Closes the rear of a servo motor, holds its rear bearing and carries the encoder. Datum: shaft axis and housing joint, z forward, y up.

- Housing: bore 75.2; M4 threads at (-35.5, 21.3), repeated every 90°; 2 mm dowel at (-36.5, -16.4).
- Bearing 35 x 11, front face at z = -1. A clamp plate in front takes three M3 screws from behind, on a 45 circle, the first at -y.
- Encoder: foot at z = -17, 54.4 across, pilot 17.75; three M3 on a 45 circle, the first at +y.
- Cover joint at z = -40.5: spigot 70.97 with O-ring; M3 at (-34, -20.5), (20.5, -34), (34, 20.5), (-27.1, 28.4).
- Encoder connector, 21 x 11.5: seat at y = 38.7, centre x = -20.9, z = -34.75; two M2 at ±8.3 in x; its 8 x 2.7 plug passes inside.
- Bearing load: 153 N across, 310 N rearward.
- Within 80 square, connector apart; M6 bolts on a 90 circle stay reachable with a ball-end key.
- IP67, about 100 °C; 20,000 a year.

Bearing seat, encoder pilot and both joints must share one axis, so the shield is a single A380 die casting with those faces turned afterwards. One side core forms the connector's seat and window; everything else pulls along the axis.

A 4 mm web carries the bearing in a boss of 42, which leaves 3.5 round the 35 seat. The face for the clamp plate lies 0.15 behind the bearing's front, so the plate's screws pull on the ring before the plate can bottom.

The front spigot is 3.9 high with 0.03 of play, and its groove squeezes a 1.5 cord to 1.2. The M4 screws bear on lugs 8 thick. Behind the lugs one lobe of each corner is cut back, so that screw heads and key have room. The cover's and connector's threads are blind, which keeps water out. Two notches outside the cover's O-ring take a blade to lift the cover.

The part in FreeCAD (millimetres):

```python
"""Rear shield; origin on the face that meets the housing.

A station (Z_...) is measured from the motor's flange face, 72 in front of that origin.
"""

import FreeCAD as App
import Part
from FreeCAD import Vector
from math import cos, radians, sin, sqrt, tan

FRAME = 80
HOUSING_L = 72
SHIELD_L = 40.5
RECESS, RECESS_ROOT, RECESS_LIP, RECESS_FLARE = 26.5, 6, 3.2, 1.5  # the head of an M6 screw passes
LUG_T = 8  # the lobes of the shield that its screws bear on
NOTCH_WALL, NOTCH_FLOOR, NOTCH_ROOT, NOTCH_LIP, NOTCH_RIDGE = 31.7, 17.2, 3.5, 3, 1.5
PRY_NOTCH, PRY_DEPTH, PRY_R, PRY_SIDE = (7, 2.2), 1.2, 2.2, 13  # a blade lifts the cover here, outside its O-ring
DRAFT = 0.6
CORE_DRAFT = 1.2
SHORT_DRAFT = 3
STOCK = 0.5  # left on cast faces that are machined
LEAD_IN = 0.4
POWER_R = 2.4
SIGNAL_X, SIGNAL_PAD, SEAT_BLEND = -20.9, 38.7, 1.2
SIGNAL_BASE = (21, 11.5, 2.6)
SIGNAL_R = 1.8
SIGNAL_SCREWS = 16.6
SIGNAL_WINDOW, SIGNAL_WINDOW_AT, SIGNAL_WINDOW_R = (9.2, 5), (0.3, 0), 1.3  # the encoder's plug passes it
REAR_BEARING = (15, 35, 11)
CLAMP_CIRCLE = 45
CLAMP_NIP = 0.15
REAR_SEAT_GRIP = 0.01
GLAND_DEPTH = 1.2
GLAND_W = 2
GLAND_AT = 0.8
REGISTER_H = 3.9
GLAND_LEAD, GLAND_ANGLE = 1.2, 20  # ISO 3601-2
FRONT_REGISTER, REAR_REGISTER, REGISTER_PLAY = 75.2, 71, 0.03
ENCODER_D = 54.4
ENCODER_CIRCLE = 45
PILOT_D = 18
BORE_STOCK = 0.3
WEB_FRONT, WEB_BACK, REAR_BOSS_D, BOSS_D, REAR_RELIEF = 4.5, 8.5, 42, 7, (29, 2)
HEAD_SEAT = (6, 3.1)
SHIELD_SCREW_AT, DOWEL_AT, LOBE_AT, EAR_AT = (-35.5, 21.3), (-36.5, -16.4), (-34, -20.5), (-27.1, 28.4)
CONNECTOR_THREAD = 2
DOWEL_D = 2
DOWEL_L = 8
REAM_RUN_ON = 0.6
PITCH = {2: 0.4, 3: 0.5, 4: 0.7, 5: 0.8}
CLEARANCE = {2: 2.2, 3: 3.4, 4: 4.5}
COVER_THREAD_L = 7.5
ENCODER_THREAD_L = 7.5
SIGNAL_THREAD_L = 3.4
Z_SHIELD = -HOUSING_L
Z_REAR_BEARING = Z_SHIELD - 1
Z_REAR_FLOOR = Z_REAR_BEARING - REAR_BEARING[2]
Z_ENCODER = -89
Z_COVER = Z_SHIELD - SHIELD_L
Z_SIGNAL = Z_COVER + SIGNAL_BASE[1] / 2
PARTING = STOCK  # where the die parts


def slope(angle):
    return tan(radians(angle))


def turned(point, angle):
    x, y = point
    return x * cos(radians(angle)) - y * sin(radians(angle)), x * sin(radians(angle)) + y * cos(radians(angle))


def around(point, count):
    return [turned(point, 360 * k / count) for k in range(count)]


SHIELD_SCREWS = around(SHIELD_SCREW_AT, 4)
LOBES = around(LOBE_AT, 4)
COVER_SCREWS = [*LOBES[:3], EAR_AT]
ENCODER_SCREWS = around((0, ENCODER_CIRCLE / 2), 3)
CLAMP_SCREWS = around((0, -CLAMP_CIRCLE / 2), 3)
SIGNAL_SCREW_PLACES = [(i * SIGNAL_SCREWS / 2, 0) for i in (-1, 1)]
SIGNAL_SEAT = App.Placement(Vector(SIGNAL_X, SIGNAL_PAD, Z_SIGNAL - Z_SHIELD), App.Rotation(Vector(1, 0, 0), -90))  # on the shield


def half_section(points):
    """The face that a round piece or a turned cut is revolved from; points are (radius, z)."""
    corners = [Vector(r, 0, z) for r, z in points]
    return Part.Face(Part.makePolygon(corners + corners[:1]))


def turned_solid(points):
    return half_section(points).revolve(Vector(0, 0, 0), Vector(0, 0, 1), 360)


def drill_depth(d, thread_l):
    return thread_l + 2 * PITCH[d]


def tapped_hole(d, thread_l):
    """A blind thread going down from z = 0, with its tap drill's run-on and point."""
    core, depth = (d - PITCH[d]) / 2, drill_depth(d, thread_l)
    return turned_solid([(0, 0), (d / 2, 0), (d / 2, -thread_l), (core, -thread_l), (core, -depth), (0, -depth - core * slope(20))])


def reamed_hole(d, depth):
    """A blind hole for a dowel, going down from z = 0."""
    core, end = DOWEL_D / 2 - 0.1, -depth - REAM_RUN_ON
    return turned_solid([(0, 0), (d / 2, 0), (d / 2, -depth), (core, -depth), (core, end), (0, end - core * slope(20))])


def from_behind(places, z):
    return [App.Placement(Vector(x, y, z), App.Rotation(Vector(1, 0, 0), 180)) for x, y in places]


def placed(shape, placements):
    return [shape.transformed(p.toMatrix()) for p in placements]


def in_front(shape, z):
    """What lies in front of that height."""
    return shape.common(Part.makeBox(2 * FRAME, 2 * FRAME, FRAME, Vector(-FRAME, -FRAME, z)))


def arc(centre, start, end):
    """Start, middle and end of an arc shorter than a half circle."""
    r = (start - centre).Length
    return [start, centre + ((start - centre) + (end - centre)).normalize() * r, end]


def rounded_corner(before, corner, after, r):
    to_start, to_end = (before - corner).normalize(), (after - corner).normalize()
    half = to_start.getAngle(to_end) / 2
    centre = corner + (to_start + to_end).normalize() * (r / sin(half))
    return arc(centre, corner + to_start * (r / tan(half)), corner + to_end * (r / tan(half)))


def closed_wire(pieces):
    """Arcs and sharp corners, joined by straight lines where they don't touch."""
    edges = []
    for piece, following in zip(pieces, pieces[1:] + pieces[:1]):
        if len(piece) == 3:
            edges.append(Part.Arc(*piece).toShape())
        if (following[0] - piece[-1]).Length > 1e-6:
            edges.append(Part.LineSegment(piece[-1], following[0]).toShape())
    return Part.Wire(edges)


def rounded_polygon(corners):
    """Corners are (x, y, radius)."""
    points = [Vector(x, y, 0) for x, y, r in corners]
    pieces = []
    for i, (x, y, r) in enumerate(corners):
        after = points[(i + 1) % len(points)]
        pieces.append(rounded_corner(points[i - 1], points[i], after, r) if r else [points[i]])
    return closed_wire(pieces)


def rounded_rectangle(centre, size, r, less=0):
    (x, y), w, h = centre, size[0] / 2 - less, size[1] / 2 - less
    return rounded_polygon([(x + i * w, y + j * h, r - less) for i, j in ((-1, -1), (1, -1), (1, 1), (-1, 1))])


def body_corner(station):
    """Half the width there, and where a recess has its lip and its root."""
    less = -station * slope(DRAFT)
    half = FRAME / 2 - less
    root = RECESS - less / (cos(radians(RECESS_FLARE)) + sin(radians(RECESS_FLARE)))
    return half, root - (half - root) * slope(RECESS_FLARE), root


def body_outline(station):
    """The square with four recessed corners, at the height of that station; the draft narrows it toward the rear."""
    less = -station * slope(DRAFT)
    half, lip, root = body_corner(station)
    corner = [((half, lip), RECESS_LIP - less), ((root, root), RECESS_ROOT + less), ((lip, half), RECESS_LIP - less)]
    return rounded_polygon([(*turned(p, 90 * k), r) for k in range(4) for p, r in corner])


def notched_outline(station):
    """Behind the shield's lugs one lobe of each corner is cut back, to clear a screw."""
    body_less, less = -station * slope(DRAFT), (Z_SHIELD - station) * slope(DRAFT)
    half, lip, root = body_corner(station)
    wall, floor = less - NOTCH_WALL, NOTCH_FLOOR - less
    recess_r, ridge_r = RECESS_ROOT + body_less, NOTCH_RIDGE - less
    first_lip, recess_root = Vector(-lip, half, 0), Vector(-root, root, 0)
    notch_root, notch_lip = Vector(wall, floor, 0), Vector(-half, floor, 0)
    # the ridge rounds off straight into the recess's root
    c = root + recess_r / (cos(radians(RECESS_FLARE)) + sin(radians(RECESS_FLARE)))
    recess = Vector(-c, c, 0)
    ridge_x = wall + ridge_r
    ridge = Vector(ridge_x, c - sqrt((recess_r + ridge_r) ** 2 - (ridge_x + c) ** 2), 0)
    contact = recess + (ridge - recess) * (recess_r / (recess_r + ridge_r))
    start = rounded_corner(first_lip, recess_root, Vector(-half, lip, 0), recess_r)[0]
    corner = [
        rounded_corner(Vector(lip, half, 0), first_lip, recess_root, RECESS_LIP - body_less),
        arc(recess, start, contact),
        arc(ridge, contact, Vector(wall, ridge.y, 0)),
        rounded_corner(Vector(wall, ridge.y, 0), notch_root, notch_lip, NOTCH_ROOT + less),
        rounded_corner(notch_root, notch_lip, Vector(-half, 0, 0), NOTCH_LIP - less)]
    return closed_wire([[Vector(*turned((p.x, p.y), 90 * k), 0) for p in piece] for k in range(4) for piece in corner])


def drafted(outline, front, back):
    """The solid between two heights on the shield."""
    return Part.makeLoft([outline(Z_SHIELD + z).translated(Vector(0, 0, z)) for z in (front, back)], True, True)


def register_profile(bore):
    """A spigot that rises from z = 0 into that bore; most of the O-ring's groove lies past the bore's lead-in."""
    r, groove, end = (bore - REGISTER_PLAY) / 2, bore / 2 - GLAND_DEPTH, GLAND_AT + GLAND_W
    return [(r - LEAD_IN, REGISTER_H), (r, REGISTER_H - LEAD_IN), (r, end), (groove, end), (groove, GLAND_AT), (r, GLAND_AT), (r, 0)]


SHIELD_FLOOR, SHIELD_CLAMP_FACE = Z_REAR_FLOOR - Z_SHIELD, Z_REAR_BEARING - CLAMP_NIP - Z_SHIELD
SHIELD_ENCODER_FACE = Z_ENCODER - Z_SHIELD
REAR_SEAT_R, CLAMP_FACE_R = (REAR_BEARING[1] - REAR_SEAT_GRIP) / 2, (CLAMP_CIRCLE + BOSS_D) / 2 + 2  # 35 M7
REAR_SEAT = [
    (REAR_SEAT_R + LEAD_IN, SHIELD_CLAMP_FACE), (REAR_SEAT_R, SHIELD_CLAMP_FACE - LEAD_IN), (REAR_SEAT_R, SHIELD_FLOOR),
    (PILOT_D / 2, SHIELD_FLOOR), (PILOT_D / 2, SHIELD_ENCODER_FACE)]
WINDING_ROOM_R = FRONT_REGISTER / 2 - 3
PRY_FACE = FRAME / 2 + Z_COVER * slope(DRAFT) - PRY_NOTCH[1]
PRY_NOTCHES = [(PRY_FACE + PRY_NOTCH[0] / 2, PRY_SIDE), (-PRY_SIDE, -PRY_FACE - PRY_NOTCH[0] / 2)]
COVER_SEAT = [(REAR_REGISTER / 2 + GLAND_LEAD * slope(GLAND_ANGLE), -SHIELD_L), (REAR_REGISTER / 2, -SHIELD_L + GLAND_LEAD), (REAR_REGISTER / 2, -SHIELD_L + REGISTER_H + STOCK)]
SIGNAL_PAD_AT, SIGNAL_PAD_SIZE = (-2, 2), (SIGNAL_BASE[0] + 4.6, SIGNAL_BASE[1] + 4.6)  # it runs out to the side and the rear
SEAT_FOOT = 22.5  # the connector's seat grows out of the notch's wall at this height; a side core forms what lies above
SEAT_SIDE = NOTCH_WALL - SHIELD_L * slope(DRAFT) - 0.05
SEAT_DRAFT = 1


def encoder_room():
    """What the shield's rear core takes out."""
    back, face, boss, mouth = -SHIELD_L - STOCK, SHIELD_ENCODER_FACE - STOCK, REAR_BOSS_D / 2, REAR_REGISTER / 2 - BORE_STOCK
    floor = mouth + (back + WEB_BACK) * slope(CORE_DRAFT)
    return turned_solid([
        (0, back), (mouth, back), (floor, -WEB_BACK - 1), (floor - 1, -WEB_BACK), (boss + 1.5, -WEB_BACK), (boss + 0.5, -WEB_BACK - 1), (boss, face), (0, face)])


def seat_blend():
    """The cove between the connector's seat and the corner's recess; it runs out where the seat rounds off."""
    foot, reach, corner = Z_SIGNAL + SIGNAL_BASE[1] / 2 - Z_SHIELD - 0.1, SIGNAL_BASE[1] / 2 + 2 * SEAT_BLEND, -SEAT_SIDE - SIGNAL_X + SIGNAL_R + 0.6
    outline = body_outline(foot + Z_SHIELD - 2 * SEAT_BLEND).translated(Vector(0, 0, foot))
    cove = Part.Face(outline).extrude(Vector(0, 0, 3 * SEAT_BLEND))
    cove = cove.fuse(Part.makeBox(2 * FRAME, 2 * FRAME, 1, Vector(-FRAME, -FRAME, foot - 1))).removeSplitter()
    # the body's outline on the slab, without the slab's own long edges
    cove = cove.makeFillet(SEAT_BLEND, [e for e in cove.Edges if abs(e.CenterOfMass.z - foot) < 1e-3 and e.Length < FRAME])
    points = [(0, 0), (corner + 0.1, 0), (corner + 0.1, -SIGNAL_BASE[1] / 2), (corner + 2 * SEAT_BLEND, -reach), (0, -reach), (0, 0)]
    extent = Part.Face(Part.makePolygon([Vector(x, y, 0) for x, y in points])).extrude(Vector(0, 0, SEAT_FOOT - SIGNAL_PAD))
    return cove.common(extent.transformed(SIGNAL_SEAT.toMatrix()))


def signal_seat():
    """The connector's seat, from its foot to the stock on its face."""
    foot = SEAT_FOOT - SIGNAL_PAD
    wires = []
    for z in (foot, STOCK):
        less = (z - foot) * slope(SEAT_DRAFT)
        x, y, r = -SEAT_SIDE - SIGNAL_X, -SIGNAL_BASE[1] / 2 - 0.2, SIGNAL_R + 0.6 - less
        left, right, low, high = x + less, x + SIGNAL_BASE[0] - less, y + less, y + SIGNAL_BASE[1] + 3 - less
        wires.append(rounded_polygon([(left, low, r), (right, low, r), (right, high, 0), (left, high, 0)]).translated(Vector(0, 0, z)))
    return Part.makeLoft(wires, True, True).transformed(SIGNAL_SEAT.toMatrix())


def shield_casting():
    """The shield as it leaves the die, with stock on all that is machined."""
    back = -SHIELD_L - STOCK
    lugs, barrel = drafted(body_outline, PARTING, -LUG_T), drafted(notched_outline, -LUG_T, back)
    top, face, rear_core, cove = REGISTER_H + STOCK, SHIELD_ENCODER_FACE - STOCK, encoder_room(), seat_blend()
    inner, boss, seat, hole = WINDING_ROOM_R, REAR_BOSS_D / 2, REAR_SEAT_R - BORE_STOCK, PILOT_D / 2 - BORE_STOCK
    clamp, relief, floor = SHIELD_CLAMP_FACE + STOCK, REAR_RELIEF[0] / 2, SHIELD_FLOOR - REAR_RELIEF[1]
    winding_room = turned_solid([
        (0, top), (inner, top), (inner - 0.5, 1 - WEB_FRONT), (inner - 1.5, -WEB_FRONT), (boss + 1.3, -WEB_FRONT), (boss + 0.3, 1 - WEB_FRONT), (boss, clamp), (seat, clamp),
        (seat - 0.6, SHIELD_FLOOR + STOCK), (relief, SHIELD_FLOOR + STOCK), (relief - 0.3, floor), (hole, floor), (hole - 0.3, face), (0, face)])
    casting = lugs.fuse(barrel).removeSplitter()
    casting = casting.fuse(Part.makeCone(FRONT_REGISTER / 2 + STOCK, FRONT_REGISTER / 2 + 0.3, top))
    casting = casting.fuse(signal_seat()).fuse(cove).removeSplitter()
    casting = in_front(casting, back)
    casting = casting.cut(winding_room).cut(rear_core)

    down, boss_l = Vector(0, 0, -1), -WEB_BACK - face
    bosses = []
    for places, r in ((ENCODER_SCREWS, BOSS_D / 2 + STOCK), (CLAMP_SCREWS, HEAD_SEAT[0] / 2 + 1.7)):
        for x, y in places:
            bosses.append(Part.makeCone(r, r - boss_l * slope(SHORT_DRAFT), boss_l, Vector(x, y, -WEB_BACK), down))
    for x, y in CLAMP_SCREWS:
        bosses.append(Part.makeCone(BOSS_D / 2 + 0.3, BOSS_D / 2, WEB_FRONT + clamp, Vector(x, y, -WEB_FRONT)))
    casting = casting.fuse(bosses).removeSplitter()

    for x, y in around((LOBE_AT[0] - 1, LOBE_AT[1] - 0.5), 4):
        casting = casting.cut(Part.makeCone(2.6, 2.6 - 20 * slope(2), 20, Vector(x, y, STOCK), down))
    window = Part.makeLoft([
        rounded_rectangle(SIGNAL_WINDOW_AT, SIGNAL_WINDOW, SIGNAL_WINDOW_R).translated(Vector(0, 0, STOCK)),
        rounded_rectangle(SIGNAL_WINDOW_AT, SIGNAL_WINDOW, SIGNAL_WINDOW_R, 17 * slope(2)).translated(Vector(0, 0, STOCK - 17))], True, True)
    return casting.cut(window.transformed(SIGNAL_SEAT.toMatrix()))


casting, top, dowel_hole = shield_casting(), REGISTER_H + 1, reamed_hole(DOWEL_D, DOWEL_L / 2)
cover_thread, encoder_thread = tapped_hole(3, COVER_THREAD_L), tapped_hole(3, ENCODER_THREAD_L)
signal_thread = tapped_hole(CONNECTOR_THREAD, SIGNAL_THREAD_L)

shield = in_front(casting, -SHIELD_L)
shield = shield.cut(turned_solid([
    (0, top), (FRAME, top), (FRAME, 0), *register_profile(FRONT_REGISTER)[::-1], (WINDING_ROOM_R + LEAD_IN, REGISTER_H),
    (WINDING_ROOM_R - LEAD_IN, REGISTER_H - 2 * LEAD_IN), (CLAMP_FACE_R, SHIELD_CLAMP_FACE), *REAR_SEAT,
    (ENCODER_D / 2 + 1, SHIELD_ENCODER_FACE), (ENCODER_D / 2 + 1, COVER_SEAT[-1][1]), *COVER_SEAT[::-1], (0, -SHIELD_L)]))

for x, y in SHIELD_SCREWS:
    shield = shield.cut(Part.makeCylinder(CLEARANCE[4] / 2, LUG_T, Vector(x, y, -LUG_T)))
shield = shield.cut(dowel_hole.translated(Vector(*DOWEL_AT, 0)))
for x, y in CLAMP_SCREWS:
    at = Vector(x, y, SHIELD_ENCODER_FACE)
    shield = shield.cut(Part.makeCylinder(CLEARANCE[3] / 2, -SHIELD_ENCODER_FACE, at))
    shield = shield.cut(Part.makeCylinder(HEAD_SEAT[0] / 2, HEAD_SEAT[1], at))
for place in PRY_NOTCHES:
    notch = Part.Face(rounded_rectangle(place, (PRY_NOTCH[0], PRY_NOTCH[0]), PRY_R)).extrude(Vector(0, 0, PRY_DEPTH))
    shield = shield.cut(notch.translated(Vector(0, 0, -SHIELD_L)))
for hole in placed(encoder_thread, from_behind(ENCODER_SCREWS, SHIELD_ENCODER_FACE)):
    shield = shield.cut(hole)
for hole in placed(cover_thread, from_behind(COVER_SCREWS, -SHIELD_L)):
    shield = shield.cut(hole)
pad = Part.Face(rounded_rectangle(SIGNAL_PAD_AT, SIGNAL_PAD_SIZE, POWER_R)).extrude(Vector(0, 0, 1))
shield = shield.cut(pad.transformed(SIGNAL_SEAT.toMatrix()))
for hole in placed(signal_thread, [SIGNAL_SEAT * App.Placement(Vector(x, y, 0), App.Rotation()) for x, y in SIGNAL_SCREW_PLACES]):
    shield = shield.cut(hole)

result = shield.removeSplitter()
Part.show(result)
```
